- Joins an air cylinder to the narrower housing below it, on a valve that one person lifts, so weight counts. Datum: the rod's axis.
- Housing top: 52 mm round column with four M5 threads, 15 mm deep, on a 40 mm circle at 45° to the sides.
- Cylinder: 92 mm square with 8 mm corner radii, and an air-port boss on the right that reaches 55 mm from the axis. Four 6.6 mm holes at (±37, ±37) take M6 screws from above, which reach 11 mm below the cylinder.
- The cylinder's lower cover is flat and must sit flush. Its 29 mm bronze bush is pressed in from below and must not drop out.
- The 24.92 mm rod passes through.
- Two sensor grooves, 21.5 mm either side of centre on the front, open downward. Their leads need a way out.
- Load: 3,520 N between cylinder and housing at 7 bar.
- Indoor air, about 66 °C during bakes.
- 300 a year.

The cylinder's screws are 52 mm from the axis, but the column's radius is only 26 mm. A plate has to carry the load inward. It is milled from 6061-T6, about a third of the weight of steel, and black anodised. Its outline follows the cylinder, boss included.

The screws set the 12 mm thickness. The M6 threads run right through and take all 11 mm of screw. The M5 heads are sunk 5.5 mm, so the cover sits flat, and 6.5 mm of metal remains under them.

Strength is ample. Each corner takes 880 N about 32 mm outside the nearest M5 screw, where the section is 80 mm wide beside the screw's recess: 880 × 32/(80 × 12²/6) = 15 MPa.

The centre hole is 26 mm. It clears the rod and leaves a 1.5 mm ledge under the bush. Two notches in the front edge, 4 mm wide and 3 mm deep, let the sensor leads out.

The model, in FreeCAD:

```python
"""Adapter plate."""

import math

import FreeCAD as App
import Part
from FreeCAD import Vector

TOP_SCREWS = [(20 * math.cos(math.radians(a)), 20 * math.sin(math.radians(a))) for a in (45, 135, 225, 315)]
BARREL_W = 92
BARREL_R = 8
ADAPTER_T = 12
BOSS_X = 55
BOSS_FACE = 33
BOSS_ROOT = 50
SENSOR_OFF, SENSOR_MOUTH, LEAD_NOTCH = 21.5, 4, (5, 3)
TIES = [(x, y) for x in (-37, 37) for y in (-37, 37)]
ADAPTER_SUNK = 5.5
ROD_D = 25


def disc(d, z0, z1, at=((0, 0),)):
    return [Part.makeCylinder(d / 2, z1 - z0, Vector(x, y, z0)) for x, y in at]


def cylinder_outline(height):
    w = BARREL_W / 2
    points = [
        (-w, -w), (w, -w),
        (w, -BOSS_ROOT / 2), (BOSS_X, -BOSS_FACE / 2), (BOSS_X, BOSS_FACE / 2), (w, BOSS_ROOT / 2),
        (w, w), (-w, w), (-w, -w),
    ]
    outline = Part.Face(Part.makePolygon([Vector(x, y, 0) for x, y in points]))
    body = outline.extrude(Vector(0, 0, height))
    # upright edges, by their distance from the X axis
    for y, radius in ((w, BARREL_R), (BOSS_ROOT / 2, 5.5), (BOSS_FACE / 2, 2)):
        corners = [
            e for e in body.Edges
            if abs(e.CenterOfMass.z - height / 2) < 0.01 and abs(abs(e.CenterOfMass.y) - y) < 0.01
        ]
        body = body.makeFillet(radius, corners)
    return body


def lead_notches():
    """Ways out for sensor leads, under the barrel's front grooves."""
    r = SENSOR_MOUTH / 2
    z = ADAPTER_T - LEAD_NOTCH[1]
    front = -BARREL_W / 2 - LEAD_NOTCH[0]
    end = -BARREL_W / 2 + LEAD_NOTCH[0]
    notches = []
    for x in (-SENSOR_OFF, SENSOR_OFF):
        left, right = Vector(x - r, end - r, z), Vector(x + r, end - r, z)
        sides = Part.makePolygon([left, Vector(x - r, front, z), Vector(x + r, front, z), right])
        tip = Part.Arc(right, Vector(x, end, z), left).toShape()
        notches.append(Part.Face(Part.Wire(sides.Edges + [tip])).extrude(Vector(0, 0, ADAPTER_T)))
    return notches


cuts = lead_notches()
cuts += disc(ROD_D + 1, 0, ADAPTER_T)
cuts += disc(6, 0, ADAPTER_T, TIES)  # M6
cuts += disc(5.5, 0, ADAPTER_T, TOP_SCREWS)
cuts += disc(9.5, ADAPTER_T - ADAPTER_SUNK, ADAPTER_T, TOP_SCREWS)

adapter = cylinder_outline(ADAPTER_T)
for tool in cuts:
    adapter = adapter.cut(tool)

result = adapter.removeSplitter()
Part.show(result)
```
